Between a mower's motor spindle and its plastic blade disc sits this hub, turning at 2,800 rpm in wet clippings with up to 0.3 N m. All distances run down from the spindle's shoulder. There the shaft steps from 10 to 8 mm, and it ends at 16.5 mm with an M4 thread. A 2 x 2 x 10 mm key, centred at 8 mm, stands out to 4.8 mm from the axis. The disc's mounting face lies at 14 mm; its web is 3.5 mm thick, with a 16.2 mm centre hole and three 4.5 mm holes on a 28 mm circle, one of them opposite the key. A fixed lip round the spindle, 22 mm inside, ends at 2 mm, and clippings should not get past it to the shaft seal. 40,000 a year.

The disc must run true at 2,800 rpm, so bore, flange and pilot are turned from aluminium 6061-T6 bar in one set-up.

The hub is 17 mm long, 0.5 mm more than the spindle's end. A screw and washer therefore clamp it against the shoulder. The key does the driving: 0.3 N m at about 4 mm from the axis presses the broached keyway with some 15 MPa.

The flange, 40 mm across and 7 mm thick, has three tapped M4 holes for the disc. Below it a 16 mm pilot, 3 mm long, centres the disc.

Above the flange a 20 mm boss reaches 2 mm up inside the fixed lip, with about 1 mm of gap all round. That forms a labyrinth ahead of the seal.

The model, in CadQuery:

```python
"""Blade hub. A key drives it, and a screw in the spindle's end clamps it against the spindle's shoulder.
z points up along the spindle's axis, and the shoulder lies at z = 83; the key is on the +x side."""

import cadquery as cq

HUB_FLANGE, HUB_D, HUB_BOSS, HUB_PILOT, HUB_PCD, HUB_BORE = (69, 76), 40, (20, 83), (16, 66), 28, 8
PARALLEL_KEY_B = 2
KEYWAY = 5


def hub_profile():
    (low, high), (boss_d, top), (pilot, end), r = HUB_FLANGE, HUB_BOSS, HUB_PILOT, HUB_BORE / 2
    return [(r, end), (pilot / 2 - 0.5, end), (pilot / 2, end + 0.5), (pilot / 2, low), (HUB_D / 2, low), (HUB_D / 2, high), (boss_d / 2, high), (boss_d / 2, top - 0.5), (boss_d / 2 - 0.5, top), (r + 0.3, top), (r, top - 0.3)]


hub = cq.Workplane("XZ").polyline(hub_profile()).close().revolve(360, (0, 0, 0), (0, 1, 0))

screw_holes = (
    cq.Workplane("XY", origin=(0, 0, HUB_FLANGE[0]))
    .polarArray(HUB_PCD / 2, 60, 360, 3)
    .circle(4 / 2)  # M4
    .extrude(HUB_FLANGE[1] - HUB_FLANGE[0])
)
keyway = cq.Workplane("XY", origin=(0, 0, HUB_PILOT[1])).box(
    KEYWAY, PARALLEL_KEY_B, HUB_BOSS[1] - HUB_PILOT[1], centered=(False, True, False)
)

result = hub.cut(screw_holes).cut(keyway)
```
